Six thin wires leave a slowly turning cable tube at the end of a robot joint. One small part must hold the tube's outer bearing and also grip the wires on the fixed side. Heights are from the underside of the plate it is pressed into.
- Plate: 1.5 mm thick, 24 mm hole. The part goes in from below.
- Bearing 6702 (15 x 21 x 4 mm): from -1.5 to 2.5, pushed in from below. The tube ends level with its upper face.
- A turning hub, 23 mm across, comes up to -2.2.
- Wires: gripped on the axis by a slit rubber grommet with a 6.5 mm neck, made for a 1.5 mm wall, 6.5 mm above the tube's end. Between tube and grommet they twist and must not rub on an edge.
- Loads are light. 1500 a year.

Bearing seat and press diameter must run true to each other, so the part is turned from acetal rod. The plastic gives a little, and holds both press fits without tight limits: 20.96 mm for the 21 mm bearing and 24.04 mm in the 24 mm hole. About 1.5 mm of wall lies between them.

A 27 mm flange, 1.5 mm thick, stops against the plate's underside and sets the height. It leaves 0.7 mm to the turning hub. The bearing seat is 4 mm deep and ends at a small shoulder, so the bearing finishes flush with the flange.

Above it the part is a hollow bell, 19.6 mm inside, that gives the twisting wires free air. A roof closes it at 9 mm, the height at which the grommet must grip. It is 1.5 mm thick with a 6.5 mm hole, the wall that the grommet is made for. The whole part is 12 mm long.

The part in OpenSCAD (millimetres):

```openscad
// Large wire guide.

$fn = 96;

LEAD_IN = 0.5;
GUIDE_WALL = 1.5;
GUIDE_FLANGE = 1.5;
GUIDE_ROOF = 1.5;
GUIDE_GRIP = 0.04;
GUIDE_END_PLAY = 6.5;
GROMMET_NECK = 6.5;

// the cable tube's bearing, 6702
steady_d = 21;
steady_w = 4;

bore = GROMMET_NECK / 2;
seat = (steady_d - GUIDE_GRIP) / 2;
seat_chamfer = 0.3;
shoulder = steady_w - GUIDE_FLANGE;
shoulder_width = 0.7;
roof = shoulder + GUIDE_END_PLAY;
top = roof + GUIDE_ROOF;
neck = (steady_d + GUIDE_GRIP) / 2 + GUIDE_WALL;
flange = neck + 1.5;

// Pressed into the guard plate, it seats the cable tube's bearing, and its roof holds the grommet that grips the wires.
module wire_guide_profile() {
    polygon([
        [seat, -GUIDE_FLANGE + seat_chamfer],
        [seat + seat_chamfer, -GUIDE_FLANGE],
        [flange, -GUIDE_FLANGE],
        [flange, 0],
        [neck, 0],
        [neck, top - LEAD_IN],
        [neck - LEAD_IN, top],
        [bore, top],
        [bore, roof],
        [seat - shoulder_width, roof],
        [seat - shoulder_width, shoulder],
        [seat, shoulder]
    ]);
}

rotate_extrude() wire_guide_profile();
```
